A scrap cable stripper's stand has four corner posts. This is the front left one. Heights are from the floor.

- It stands upright on a splayed foot at 135 mm and ends at 600 mm.
- Rails run from it to the rear and to the right, at 135 to 165 mm and at 560 to 600 mm; the upper one to the rear starts at 564 mm.
- A bearing block bolts to its front face. The block's foot is 140 mm high and 38 mm wide, centred 20 mm from the post's outer side, with two M10 bolts 105 mm apart, one above the other.
- The block's shaft lies at 378 mm and must shift 50 mm down and 25 mm up to tension a belt.
- The belt pulls the block toward the post with 2.1 kN, 40° above level.
- A snagged cable can briefly lift this corner with 6.6 kN and sway the stand.
- 300 a year, for unheated sheds.

The post has to join rails on two sides and carry a bearing block that slides. An equal angle of S235, 40 by 40 by 4 mm, does both. Rails weld into its corner and against its edge, the block's 38 mm foot fits on one flange, and the nuts behind stay within reach. It is sawn to 465 mm.

Two upright slots, 86 by 11 mm, take the M10 bolts. The 75 mm of travel plus the slot's own 11 mm width gives the 86 mm. With the bolts 105 mm apart, 19 mm of steel remains between the slots. They run from 270 to 356 mm and from 375 to 461 mm above the floor, so the shaft gets its 50 mm down and 25 mm up.

Beside a slot 304 − 44 = 260 mm² is left, and the 6.6 kN lift puts 25 MPa on it. Bending as the stand sways is to be tested.

The model, in FreeCAD:

```python
"""Front left leg. The origin is the outer corner of its lower end, 135 above the floor; x runs to the right, y to the rear."""

import FreeCAD as App
import Part
from FreeCAD import Vector

STAND_HALF = 190  # from the stand's middle to the outer faces of its legs
STAND_TOP = 600
LEG, LEG_WALL = 40, 4
KNEE = 135
PILLOW_X = 170
PILLOW_BOLTS = 105
COUNTER_Z = 378
TAKE_UP, LET_OFF = 50, 25  # down and up the legs: the head belt's centres grow by 34 and shrink by 16
TENSION_SLOT, TENSION_Z = TAKE_UP + LET_OFF + 11, COUNTER_Z + (LET_OFF - TAKE_UP) / 2
CLEAR = {4: 4.5, 5: 5.5, 6: 6.6, 8: 9, 10: 11, 12: 13.5}


def angle_section(size, wall, sx=1, sy=1):
    """Equal angle with its heel at the origin."""
    return [Vector(sx * u, sy * v, 0) for u, v in ((0, 0), (size, 0), (size, wall), (wall, wall), (wall, size), (0, size))]


def upright_slot(x, z, length, width, depth):
    """Slot along z, centred at x, z and cut from y = 0 to depth."""
    r = width / 2
    h = length / 2 - r
    a, b = Vector(x + r, 0, z - h), Vector(x + r, 0, z + h)
    c, d = Vector(x - r, 0, z + h), Vector(x - r, 0, z - h)
    wire = Part.Wire([
        Part.LineSegment(a, b).toShape(),
        Part.Arc(b, Vector(x, 0, z + h + r), c).toShape(),
        Part.LineSegment(c, d).toShape(),
        Part.Arc(d, Vector(x, 0, z - h - r), a).toShape(),
    ])
    return Part.Face(wire).extrude(Vector(0, depth, 0))


side = -1

points = angle_section(LEG, LEG_WALL, -side, 1)
leg = Part.Face(Part.makePolygon(points + points[:1])).extrude(Vector(0, 0, STAND_TOP - KNEE))

# the countershaft slides here to tension the head belt
slots = [
    upright_slot(side * (PILLOW_X - STAND_HALF), TENSION_Z - KNEE + dz, TENSION_SLOT, CLEAR[10], LEG_WALL)
    for dz in (-PILLOW_BOLTS / 2, PILLOW_BOLTS / 2)
]
leg = leg.cut(slots)

result = leg
Part.show(result)
```
